We need the top of the base under a wafer transfer module, 60 a year. The base is 950 mm wide and 1,600 long. Datum: middle of the front edge, y to the rear.

Four 80 mm square posts stand on it at x ±400, y 580 and 1,540. They bring down about 3.5 kN each at the front and less at the rear. Cross ribs lie underneath at y 580 and 1,480, side webs along both edges, and a 6 mm upright plate under each end.

- The power box, 700 x 210, is centred at y 730, with screws at x ±335, y 650 and 810. Its units are screwed on from below.
- The robot's lift motor, 80 square, is centred at y 1,180 and hangs 38 mm below the top face.
- A pump pipe with a 55 mm flange passes at (2, 170). Its plate lies on the deck, on two M6 screws from above, 40 mm left and right of the pipe's middle.
- M12 pipe unions stand at y 30, x −236, −178, −112, −71, 65 and 102, and at (120, 135), (160, 86) and (198, 86).
- Two water valves stand at (−8, 8) and (68, 82), each on two M6 screws from below, at x ±24 and 18 mm behind its middle. The second one's pipe goes down through the deck.
- The pump line's stand is at (−79, 240), on two M6 screws from below at x ±22.
- A dump valve hangs under (120, 390), and gas regulators under (280, 390) and (350, 390), each on two M6 screws from above at x ±20.
- Grommets for 30 mm holes sit at (−8, 80) and (190, 450).
- A 20 mm service pin is parked at (120, 1,530). Its switch is at (151, 1,530), on two M4 screws at y ±22.
- Spare 9 mm holes for skirts and options: (−461, 37), and y 59 at x 246, 337 and 428.

Cables and hoses also come up near the front, left and right. Clean room.

Posts, ribs and webs already form the frame, so the deck has little more to do than tie them together and carry fittings. A flat 6 mm plate of S235 does that. The front posts stand right over a rib, so their 3.5 kN doesn't bend the sheet. The rear posts stand on the sheet between the other rib and the rear end plate, at most 17 mm from each. Even 3.5 kN there would give 1,750 N x 17 mm on an 80 mm width, about 62 MPa against a yield of 235.

Laser cutting makes every opening in one pass, and no feature needs a second side. A 640 x 190 mm window under the power box leaves its units' screws within reach and keeps a land for the four box screws. A 300 x 420 mm window lets the lift motor hang through. Two front windows, 216 x 152 and 130 x 220, pass cables and hoses. All have 10 mm corners.

The pump pipe's hole is 58 mm, so its 55 mm flange goes through already welded on. The M6 threads get six turns in 6 mm. M12 gets barely three and a half, so the unions also take a nut underneath. A 30 mm hole under each post vents the closed tube.

The model, in FreeCAD:

```python
"""Deck, drawn about its middle, which is 800 behind the middle of its front edge; z = 0 is the floor, and the top face lies at 262.
The places listed below count y from 210 before the front edge."""

import FreeCAD as App
import Part
from FreeCAD import Vector

BASE_W = 950
BASE_L = 1600
BASE_FRONT = 210
DECK_Z = 262
PLATE = 6
BASE_MID = BASE_FRONT + BASE_L / 2
POST_X = 400
POST_Y = 480
DECK_UNIONS = [(x, 240) for x in (-236, -178, -112, -71, 65, 102)]  # the third is a spare
STANDPIPES = [(120, 345), (160, 296), (198, 296)]
WATER_HOLE = (-8, 290)
PLATE_GROMMET_D = 30
PIN_PARK = (120, 1740)
DECK_SPARES = [(-461, 247), *[(x, 269) for x in (246, 337, 428)]]
DUMP_AT = (120, 600)
DUMP_SCREWS = [(-20, 0), (20, 0)]
DUMP_HOLE = (190, 660)
REGULATORS = {"nitrogen": (280, 600), "helium": (350, 600)}
PIN_SWITCH = (PIN_PARK[0] + 31, PIN_PARK[1])
DECK_WINDOWS = [(216, 152, (254, 395)), (130, 220, (-300, 410))]
HOUSING_D = 100
ADAPTER_T = 20
LOCK_L = 480
PIPE_X = -79
KF_D = 55
STAND_Y = 450  # the stand keeps the air from crushing the pump line's bellows
STAND_SCREWS = [(PIPE_X + x, STAND_Y) for x in (-22, 22)]
TEE_AT = (2, 380, 519)
TEE_SCREWS = [(TEE_AT[0] + x, TEE_AT[1]) for x in (-40, 40)]
WATER_VALVES = [((-8, 218), 118), ((68, 292), 43)]  # where each stands, and how high its body is
WATER_SCREWS = [(-24, 18), (24, 18)]
CHAMBER = 1140
CHAMBER_Y = 2 * HOUSING_D + LOCK_L + ADAPTER_T + CHAMBER / 2
SERVICE_D = 20
SWITCH_PITCH = 44
SWITCH_SCREWS = [(0, -SWITCH_PITCH / 2), (0, SWITCH_PITCH / 2)]
BOX_W = 700
BOX_Y = 940
BOX_BOLTS = [(x, y) for x in (-335, 335) for y in (-80, 80)]
CLEAR = {3: 3.4, 4: 4.5, 5: 5.5, 6: 6.6, 8: 9, 10: 11, 12: 13.5, 16: 17.5, 20: 22}


def shifted(points, offsets):
    return [(u + du, v + dv) for du, dv in offsets for u, v in points]


def pocket(width, height, radius, depth, at):
    """Rounded rectangles, sunk into the top face."""
    cuts = []
    for x, y in at:
        box = Part.makeBox(width, height, depth, Vector(x - width / 2, y - height / 2, DECK_Z - depth))
        corners = [e for e in box.Edges if e.BoundBox.ZLength > depth / 2]
        cuts.append(box.makeFillet(radius, corners))
    return cuts


def holes(at, d, depth):
    return [Part.makeCylinder(d / 2, depth, Vector(x, y, DECK_Z - depth)) for x, y in at]


def tapped(at, d, depth):
    """Metric coarse threads, at their major diameter."""
    return holes(at, d, depth)


here = lambda points: shifted(points, [(0, -BASE_MID)])
deck = Part.makeBox(BASE_W, BASE_L, PLATE, Vector(-BASE_W / 2, -BASE_L / 2, DECK_Z - PLATE))
cuts = []
for width, length, at in [*DECK_WINDOWS, (BOX_W - 60, 190, (0, BOX_Y)), (300, 420, (0, CHAMBER_Y + 20))]:  # the last two lie under the power box and the robot
    cuts += pocket(width, length, 10, PLATE, here([at]))
cuts += holes(here([TEE_AT[:2]]), KF_D + 3, PLATE)
cuts += holes(here([WATER_VALVES[1][0]]), 22, PLATE)
cuts += holes(here([WATER_HOLE, DUMP_HOLE]), PLATE_GROMMET_D, PLATE)
cuts += holes(here(DECK_SPARES), CLEAR[8], PLATE)
cuts += holes(here([PIN_PARK]), SERVICE_D + 0.5, PLATE)
cuts += tapped(here(shifted(SWITCH_SCREWS, [PIN_SWITCH])), 4, PLATE)
cuts += holes(here([(x, CHAMBER_Y + y) for x in (-POST_X, POST_X) for y in (-POST_Y, POST_Y)]), 30, PLATE)  # vents of the posts
cuts += tapped(here(DECK_UNIONS + STANDPIPES), 12, PLATE)
cuts += holes(here(shifted(WATER_SCREWS, [at for at, _ in WATER_VALVES]) + STAND_SCREWS + shifted(DUMP_SCREWS, [DUMP_AT, *REGULATORS.values()])), CLEAR[6], PLATE)
cuts += tapped(here(TEE_SCREWS + shifted(BOX_BOLTS, [(0, BOX_Y)])), 6, PLATE)

result = deck.cut(cuts)
Part.show(result)
```
